An air cylinder pushes a sheet-steel tank sideways onto its stops. This part sits on the end of the rod and touches the tank.

- The rod is 16 mm in diameter, with an M8 thread in its end.
- The tank's wall is 2 mm stainless sheet. It stays flat to 9 mm below the rod's axis, then rounds off into the tank's floor.
- The greatest force is 2,150 N, when the cylinder is locked and the tank leans on it.
- The tank is set down from above while the rod is drawn back 39 mm. Once the part is on the wall, other clamps press the tank down on its rests and it can slide along the face, so nothing may stand out from it or hook the sheet.
- The part must fill the last 6 mm between rod and tank.
- Make 160 a year.

The bare rod would dent 2 mm sheet, so the force has to be spread. A 40 mm disc touches the wall on about 680 mm², after taking off the rim's chamfer, the screw's recess and the strip below the wall's flat. That is 3.2 MPa at 2,150 N.

The disc reaches 12 mm past the rod all round, and 11.5 mm of that bears on the wall. Taken as a plain strip, and with the recess leaving 5 mm of thickness at the rod's edge, it bends to about 50 MPa. S235 is enough, turned and parted off from round bar.

The hole is countersunk at 90° to 18 mm, so an M8 countersunk screw ends just below the face and can't scratch the tank. The face is flat with no lip: it pushes, but takes no weight on the rod. A sharp rim could score or catch the sheet as the tank slides, so the face has a 0.5 mm chamfer round it. That costs about 40 mm² of contact, and raises the pressure from 3 to 3.2 MPa.

CAD program (CadQuery, mm):

```python
"""Clamp pad."""

import cadquery as cq

CLEAR = {3: 3.4, 4: 4.5, 5: 5.5, 6: 6.6, 8: 9, 10: 11, 12: 13.5, 16: 18}
CLAMP_PAD = (40, 6)
PAD_SINK = 18  # ISO 10642 M8


def make_clamp_pad():
    """It only pushes, so that the rod takes no weight."""
    d, t = CLAMP_PAD
    return (
        cq.Workplane("XY")
        .circle(d / 2)
        .extrude(t)
        .faces(">Z")
        .edges()
        .chamfer(0.5)  # the tank slides along this face
        .faces(">Z")
        .workplane(origin=(0, 0, t))
        .cskHole(CLEAR[8], PAD_SINK, 90)
    )


result = make_clamp_pad()
```
